A 2 inch magnetron sputter gun needs a consumable cathode that gives up copper to coat wafers, at least 99.99% pure with no more than 10 ppm oxygen; 2,000 are needed a year, one per gun filling. Taking the flat floor of the gun's water-cooled seat as zero, the part sits in a 51.0 to 51.8 mm bore and is held from the front by a coaxial ring of 44.8 to 48.8 mm bore, which closes 2.8 to 3.2 mm above the paste or foil on the floor, while an earthed shield stands as little as 1.5 mm beyond the part's face. It takes 500 W from an argon plasma and passes it to the floor through paste or foil, must not jam at 150 °C in a seat still at 20 °C, and has to allow a 2 mm deep wear groove with 0.5 mm left beneath.

Everything in this part can end up in the film, so it is one solid disc of bare copper OFHC, ordered as grade C10100 with a lot certificate. The looser grade C10200 is only 99.95% pure.

The diameter is 50.8 mm. At 150 °C it grows 0.11 mm, which leaves 0.09 mm of play in a cold 51.0 mm seat. The thickness of 3.0 mm sits mid-way in the clamp range and exceeds the 2.5 mm needed for groove and reserve. At 500 W the mean drop through it is only 1.9 K.

The back is plain, for full contact with the floor, and its 0.1 mm edge break removes any burr that would lift it. A 0.3 mm × 45° chamfer round the front leaves no burr to start an arc.

It is turned from bar: back and rim first, then parted off and held by the rim in soft jaws, so the sputter face is cut last and never gripped.

CAD program (CadQuery, mm):

```python
"""Target."""

import cadquery as cq

DIAMETER = 50.8      # target 50.8: the rim centres in a 2 inch gun seat
THICKNESS = 3.0
FRONT_CHAMFER = 0.3  # 45 degrees, round the sputter face
BACK_CHAMFER = 0.1   # edge break, so that no burr lifts the disc off its seat

# The back, on z = 0, is a plain face that lies on the gun's cooling block
result = (
    cq.Workplane("XY")
    .circle(DIAMETER / 2)
    .extrude(THICKNESS)
    .faces(">Z").edges().chamfer(FRONT_CHAMFER)
    .faces("<Z").edges().chamfer(BACK_CHAMFER)
)
```
